Under a hoist's sheet-metal floor the rope comes out through a plastic bush. I need the housing that holds this bush and finishes the hoist's underside, where the operator looks straight at it.

Zero is the underside of the floor, on the bush's axis. The floor is 2 mm steel with a 50 mm hole and four 5.5 mm holes on a 72 mm circle, reached from inside the hoist. The bush is 54 mm in diameter and 58 mm long, with a collar of 84 x 4 mm at its top. The collar has the same four holes and lies against the floor.

The rope may lean 10 degrees and then pushes the bush's lower end sideways with 145 N. Keep within 120 mm diameter and 75 mm below the floor, as a coiled cable starts there. 100 a year, in the maker's blue.

The housing has to back up the bush over its full length, because the rope pushes at the lower end: 145 N x 58 mm is 8.4 N m on the four screws. It is therefore a thick sleeve, 58 mm long, with a 54.2 mm bore that the bush slides into.

A recess 84.4 mm wide and 4 mm deep takes the collar. The screws come down through floor and collar into M5 threads in the sleeve, so they clamp the bush as well and nothing shows from below. The 90 mm outside follows from that: the 72 mm screw circle then runs through the middle of the wall.

A 100 mm flange, 6 mm thick, covers the joint with the floor. The lower rim has a 3 mm chamfer.

Aluminium 6061-T6 keeps it light. It is turned from thick tube, which saves boring out a solid bar, and then tapped in a jig and painted.

CAD program (CadQuery, mm):

```python
"""Rope outlet. Drawn upside down: z = 0 is the underside of the hoist's floor, and z points down from it."""

import math
import cadquery as cq

PITCH = {2: 0.4, 3: 0.5, 4: 0.7, 5: 0.8, 6: 1, 8: 1.25, 10: 1.5, 12: 1.75, 16: 2}
THREAD_DEPTH = {2: 7, 3: 8, 4: 10, 5: 12, 6: 13, 8: 22, 12: 43, 16: 34}  # of blind holes
LEAD_IN = 0.5
OUTLET_D = 90
OUTLET_L = 58
OUTLET_FLANGE_D = 100
OUTLET_FLANGE_T = 6
OUTLET_PCD = 72
ROPE_BUSH = (46, 54)
BUSH_COLLAR = (84, 4)


def circle_of(d, count=4, start=45, centre=(0, 0)):
    turns = [math.radians(start + 360 * k / count) for k in range(count)]
    return [(centre[0] + d / 2 * math.cos(a), centre[1] + d / 2 * math.sin(a)) for a in turns]


def outline(*corners):
    """A turned outline from (diameter, z) or (diameter, z, chamfer), as (radius, z)."""
    flat, points = [cq.Vector(c[0] / 2, c[1]) for c in corners], []
    for k, corner in enumerate(corners):
        here, beside = flat[k], (flat[k - 1], flat[(k + 1) % len(flat)])
        points += [here + (p - here).normalized() * corner[2] for p in beside] if len(corner) > 2 else [here]
    return [(p.x, p.y) for p in points]


def turned(*corners):
    return cq.Workplane("XZ").polyline(outline(*corners)).close().revolve(360, (0, 0, 0), (0, 1, 0))


def tap_drill(d):
    return round(d - PITCH[d] + 0.01, 1)


def tapped_hole(d):
    """A blind thread going down from z = 0; its core hole runs two pitches further."""
    core, depth, floor = tap_drill(d), THREAD_DEPTH[d], THREAD_DEPTH[d] + 2 * PITCH[d]
    return turned((0, 0), (d, 0), (d, -depth), (core, -depth), (core, -floor), (0, -floor - 0.3 * core))


def rope_outlet_blank():
    bore, recess = ROPE_BUSH[1] + 0.2, BUSH_COLLAR[0] + 0.4
    return turned((recess, 0, LEAD_IN), (OUTLET_FLANGE_D, 0, LEAD_IN), (OUTLET_FLANGE_D, OUTLET_FLANGE_T, 1), (OUTLET_D, OUTLET_FLANGE_T, 2), (OUTLET_D, OUTLET_L, 3),
                  (bore, OUTLET_L, LEAD_IN), (bore, BUSH_COLLAR[1], LEAD_IN), (recess, BUSH_COLLAR[1]))


outlet = rope_outlet_blank()
hole = tapped_hole(5).rotate((0, 0, 0), (1, 0, 0), 180)
for x, y in circle_of(OUTLET_PCD):
    outlet = outlet.cut(hole.translate((x, y, BUSH_COLLAR[1])))

result = outlet
```
